Handle cover for crimping pliers. Each tool has two handles and the same part must fit both: 20,000 a year.

Each handle ends in two steel plates, 2.66 mm thick and 8.3 mm apart, 13.62 mm over both. In mm from the cover's mouth, heights from its inner face:
- The plates' inner edge is at 1.9, rising 0.6°.
- Their back edge falls from 18.9 at the mouth to 13.5, 42 mm in, and then to 12.2 at their ends, 94 mm in.
- A lug on each inner edge, 8 to 18 mm in, stands out to -0.3.

It must:
- push on by hand and stay on without glue or screws;
- keep the plates' free ends apart;
- take 300 N from the palm, 25 mm from its end;
- stop the hand sliding forward onto the jaws;
- survive oil and damp.

Polypropylene stands oil and bends without cracking, which a snap fit needs. One injection moulding, symmetrical about its middle plane, fits both handles.

The lugs stand about 2.3 mm proud, so the inner wall has to spread as they pass. A slit 7 mm wide runs 74 mm along it, with a flared lead-in and a window where the lugs snap home. Ledges and sloping cheeks inside wedge the plates, with 0.04 mm of squeeze on each face.

While the wall rides over the lugs it presses the plates together. A tongue from the end wall, as wide as the gap at its root, therefore has a point about 2.8 mm wide that enters between their ends and parts them again.

The wall is 1.9 mm, with 0.6° of draft along the whole length so that the long core can be drawn. The mouth flares into a hollow guard 27 mm wide and 35 mm high, which stops the hand.

The part in CadQuery (millimetres):

```python
"""Grip."""

from math import cos, radians, sin, tan
import cadquery as cq

PLATE_T = 2.66  # 12 gauge strip
JAW_T = 8
GAP = JAW_T + 0.3  # between the plates
FACE = GAP / 2 + PLATE_T  # outer face of a plate, from the middle plane
GRIP_L, WALL, CORNER = 105.5, 1.9, 0.8
DRAFT = tan(radians(0.6))  # the grip tapers all along to leave its mould
CREASE, WAIST, CROWN = 2.2, 42, 8
GRIP_BACK = {CREASE: 24, WAIST: 19, GRIP_L: 18.3}
END_WALL, END_SPHERE, END_R = 2.9, 70, 1.2
GUARD_SLANT, GUARD_HALF, GUARD_WIDEST, GUARD_H = 20.5, 13.5, 18, 34
RIM_X, RIM_SLANT, RIM_H, RIM_W = 1.7, 17.5, 35, 2.8
SLIT_W, SLIT_END, LEAD_IN = 7, 74, (1.5, 7)
MARK_X, MARK_D, MARK_DEPTH = 99.5, 5, 0.2
LUG_X = (8, 18)
LEDGE = 2.4
TANG_BACK = {CREASE: 19, WAIST: 13.5, GRIP_L - END_WALL: 12}
TONGUE_L, TONGUE_T, TONGUE_Y = 15, 1.4, 7.5  # spaces the ends of the plates
TONGUE_POINT = (2.5, 5)  # across and along: it parts those ends, which the slit wall presses together on its way over the lugs
CHEEK, CRUSH = tan(radians(20)), 0.04  # under each ledge a sloping cheek wedges the plate's face, and takes its draft from the tang's taper
GATE_R, GATE_DEPTH = 1.6, 0.4  # a dimple round the gate


def grip_section(x, slant, side, back):
    """Flat toward the other handle, up the side through (z, y) points, and half an ellipse at the back. It leans forward by slant."""
    lean = radians(slant)
    plane = cq.Plane((x, 0, 0), (0, 0, 1), (-cos(lean), -sin(lean), 0))
    foot, *bends, knee, shoulder, top = [cq.Vector(z, y / cos(lean), 0) for z, y in (*side, (0, back))]
    middle = (knee.y + shoulder.y) / 2

    corners = [foot, *bends, knee]
    half = [cq.Edge.makeLine(a, b) for a, b in zip(corners, corners[1:])]
    if knee.y < shoulder.y:
        half.append(cq.Edge.makeBezier([knee, cq.Vector(knee.x, middle, 0), cq.Vector(shoulder.x, middle, 0), shoulder]))
    else:
        half.append(cq.Edge.makeLine(knee, shoulder))
    stretch = cq.Matrix([
        [shoulder.x, 0, 0, 0],
        [0, top.y - shoulder.y, 0, shoulder.y],
        [0, 0, 1, 0],
    ])
    half.append(cq.Edge.makeCircle(1, angle1=0, angle2=90).transformGeometry(stretch))

    base = cq.Edge.makeLine(foot, cq.Vector(-foot.x, foot.y, 0))
    outline = cq.Wire.assembleEdges([*half, *(edge.mirror("YZ") for edge in half), base])
    # cleaning joins the smooth run over the back into one edge, so the loft makes one face of it
    return cq.Face.makeFromWires(outline, []).clean().outerWire().moved(plane.location)


def grip_half(x):
    return FACE + WALL + (GRIP_L - x) * DRAFT


def grip_body():
    """The outside. It narrows both ways from the back of the guard's rim, where the mould parts."""
    rows = [(0, GUARD_SLANT, 0.1, grip_half(RIM_X) - 0.1, GUARD_HALF - 0.2, GUARD_WIDEST, GUARD_H),
            (RIM_X, RIM_SLANT, RIM_X * DRAFT, grip_half(RIM_X), GUARD_HALF, GUARD_WIDEST, RIM_H),
            *((x, 0, x * DRAFT, grip_half(x), grip_half(x), back - CROWN, back) for x, back in GRIP_BACK.items())]
    sections = [
        grip_section(x, slant, [(foot - CORNER, inner), (foot, inner + CORNER), (half, shoulder)], back)
        for x, slant, inner, foot, half, shoulder, back in rows
    ]
    end_y = GRIP_BACK[GRIP_L] / 2
    sphere = cq.Workplane("YX", origin=(GRIP_L - 0.05 - END_SPHERE, end_y, 0)).sphere(END_SPHERE)
    dimple = cq.Solid.makeTorus(GATE_R, GATE_DEPTH + 0.2, cq.Vector(GRIP_L + 0.2, end_y, 0), cq.Vector(1, 0, 0))
    return (
        cq.Workplane(obj=cq.Solid.makeLoft(sections, True))
        .intersect(sphere)
        .faces("%SPHERE").edges().fillet(END_R)
        .cut(cq.Workplane(obj=dimple))
    )


def grip_room():
    """The inside: a seat for the plates, between two cheeks and under two ledges, and the hollow of the guard."""
    wide, high = GUARD_HALF - RIM_W, TANG_BACK[CREASE] + WALL
    sections = [grip_section(-0.3, GUARD_SLANT, [(grip_half(-CROWN) - WALL, WALL - DRAFT), (wide, high - 1), (wide, high), (wide - 0.5, high)], GUARD_H - RIM_W)]
    for (x, ledge), back in zip(TANG_BACK.items(), GRIP_BACK.values()):
        half, tight = grip_half(x) - WALL, FACE - CRUSH
        sections.append(grip_section(x, 0, [(half, WALL + x * DRAFT), (half, ledge - (half - tight) / CHEEK), (tight, ledge), (half - LEDGE, ledge)], back - WALL))

    across, along = TONGUE_POINT
    taper = 2 * tan(radians(1))
    neck, tip = (TONGUE_L - along) * taper, TONGUE_L * taper
    tongue = (
        cq.Workplane("ZY", origin=(GRIP_L - END_WALL, TONGUE_Y, 0))
        .rect(GAP, TONGUE_T)
        .workplane(offset=TONGUE_L - along)
        .rect(GAP - neck, TONGUE_T - neck)
        .workplane(offset=along)
        .rect(GAP - tip - 2 * across, TONGUE_T - tip)
        .loft(ruled=True)
    )
    return cq.Workplane(obj=cq.Solid.makeLoft(sections, True)).cut(tongue)


def grip_openings():
    """The slit that lets the inner wall spread, its lead-in, the window for the lugs, and a round mark."""
    below = cq.Workplane(cq.Plane((0, 0, 0), (1, DRAFT, 0), (-DRAFT, 1, 0))).workplane(offset=-1)
    depth = WALL + 1.5
    slit = below.center(SLIT_END / 2, 0).slot2D(SLIT_END, SLIT_W).extrude(depth)
    lead_in = (
        below.polyline([(-2, -FACE), (LEAD_IN[0], -FACE), (LEAD_IN[1], -SLIT_W / 2), (LEAD_IN[1], SLIT_W / 2), (LEAD_IN[0], FACE), (-2, FACE)])
        .close()
        .extrude(depth)
    )
    window = below.center(sum(LUG_X) / 2, 0).rect(LUG_X[1] - LUG_X[0] + 0.2, 2 * FACE).extrude(depth)
    mark = below.center(MARK_X, 0).circle(MARK_D / 2).extrude(1 + MARK_DEPTH)
    return slit.union(lead_in).union(window).union(mark)


result = grip_body().cut(grip_room()).cut(grip_openings())
```
